- Carries the control board of an RF box and closes the opening through which that board is drawn out to the rear.
- Datum, mm: x from the box's centre line, y from its front, z from the chamber plate.
- Rear wall: outer face at y = 300. Opening from x = -97 to 25 and z = 11 to 55. M3 threads at x = -90, -36 and 18, z = 62.
- Board: 120 x 62 x 1.6, underside at z = 17, from y = 237 to 299, centred on x = -36. M3 holes at x = -91 and 19, y = 242 and 288. Solder joints underneath.
- Control socket on the board: 9-way D-sub, centred on x = -64, z = 24.85, flange at y = 300, two M3 screws 25 apart.
- Inside: partition at y = 230, motor from x = 26.8, base floor at z = 2.
- Loads: board, and the plug's push and pull.
- Room air; 200 a year.

Board and hatch come out together, so floor and rear panel are one piece: 2 mm 5052-H32, laser-cut and bent once. The conversion coat lets the panel conduct to the wall.

The floor is 120 wide, which leaves 1 mm on each side in the opening. It rests on the opening's lower edge, so three screws along the top are enough. Its front edge stops at y = 236, 6 mm from the partition.

Four pressed-in standoffs, 6 long from the underside of the floor, bring the board to z = 17. That leaves 4 mm of air for the solder joints.

Above the bend the panel widens to 134. It overlaps the wall by 6 mm at each side and 13 mm at the top, where the screws are. A push on the plug is therefore taken by the wall. The screw holes are 4 mm for M3, to take up bending errors. A 19 x 11 cut-out passes the socket's shell, and the socket's flange bears on the panel's inner face.

The part in build123d (millimetres):

```python
"""Control tray."""

from build123d import *

LENGTH = 300
SHEET = 2
GAP = 0.5  # between the bend and the wider part of the panel
M3_CLEAR = 3.4
CLINCH = {3: (4.2, 6.3, 1.5), 4: (5.4, 7.9, 2), 5: (6.4, 8.7, 2)}  # thread: shank, body, height
SEAM_HOLE = 4  # oversize for M3, to take up bending errors
BOARD = 1.6
CONTROL_SIZE, CONTROL_X, CONTROL_STANDOFF, HATCH_Z = (120, 62), -36, 6, (11, 55)  # its tray draws out through the rear wall
CONTROL_AT = (CONTROL_X, LENGTH - 1 - CONTROL_SIZE[1] / 2, HATCH_Z[0] + CONTROL_STANDOFF)
HATCH_SCREWS = [(CONTROL_X + x, HATCH_Z[1] + 7) for x in (-54, 0, 54)]
CONTROL_HOLES = [(x, y) for x in (-55, 55) for y in (-26, 20)]
DSUB_X, DSUB_Z = CONTROL_X - 28, CONTROL_AT[2] + BOARD + 6.25
DSUB_PITCH = 25
DSUB_SCREWS = [(DSUB_X + s * DSUB_PITCH / 2, DSUB_Z) for s in (-1, 1)]
CONTROL_SCREWS = [(CONTROL_AT[0] + x, CONTROL_AT[1] + y) for x, y in CONTROL_HOLES]


def at_x(x):
    """A plane across x; its coordinates are (y, z)."""
    return Plane.YZ.offset(x)


def at_y(y):
    """A plane across y that faces the front; its coordinates are (x, z)."""
    return Plane.XZ.offset(-y)


def at_z(z):
    return Plane.XY.offset(z)


def folded(across, span, corners, thick=SHEET):
    """Sheet folded round the given outside corners, anticlockwise, over a span along the bends."""
    start, end = across(span[0]), across(span[1])
    points, here = [Vector(corner) for corner in corners], corners[0]
    with BuildPart() as sheet:
        with BuildSketch(start):
            with BuildLine():
                for before, corner, after in zip(points, points[1:], points[2:]):
                    leg = Line(here, corner + (before - corner).normalized() * 2 * thick)
                    here = corner + (after - corner).normalized() * 2 * thick
                    TangentArc(leg @ 1, here, tangent=leg % 1)
                Line(here, points[-1])
                offset(amount=thick, side=Side.LEFT)
            make_face()
        extrude(amount=span[1] - span[0], dir=end.origin - start.origin)
    return sheet.part


def punches(plane, centres, diameter, reach=SHEET):
    """Round holes through a sheet that has one face on the plane."""
    with BuildPart() as tools:
        with BuildSketch(plane), Locations(*centres):
            Circle(diameter / 2)
        extrude(amount=reach, both=True)
    return tools.part


half, low, top = CONTROL_SIZE[0] / 2, HATCH_Z[0], HATCH_SCREWS[0][1] + 6
with BuildPart() as tray:
    add(folded(at_x, (CONTROL_X - half, CONTROL_X + half), [(LENGTH - CONTROL_SIZE[1] - 2, low), (LENGTH + SHEET, low), (LENGTH + SHEET, top)]))
    with BuildSketch(at_y(LENGTH + SHEET)), Locations((CONTROL_X, top)):
        RectangleRounded(2 * half + 14, top - low - 2 * SHEET - GAP, 3, align=(Align.CENTER, Align.MAX))
    extrude(amount=SHEET)
    with BuildSketch(at_y(LENGTH + SHEET)), Locations((DSUB_X, DSUB_Z)):
        RectangleRounded(19, 11, 2.5)
    extrude(amount=SHEET, mode=Mode.SUBTRACT)
    add(punches(at_y(LENGTH), DSUB_SCREWS, M3_CLEAR), mode=Mode.SUBTRACT)
    add(punches(at_y(LENGTH), HATCH_SCREWS, SEAM_HOLE), mode=Mode.SUBTRACT)
    add(punches(at_z(low), CONTROL_SCREWS, CLINCH[3][0]), mode=Mode.SUBTRACT)

result = tray.part
```
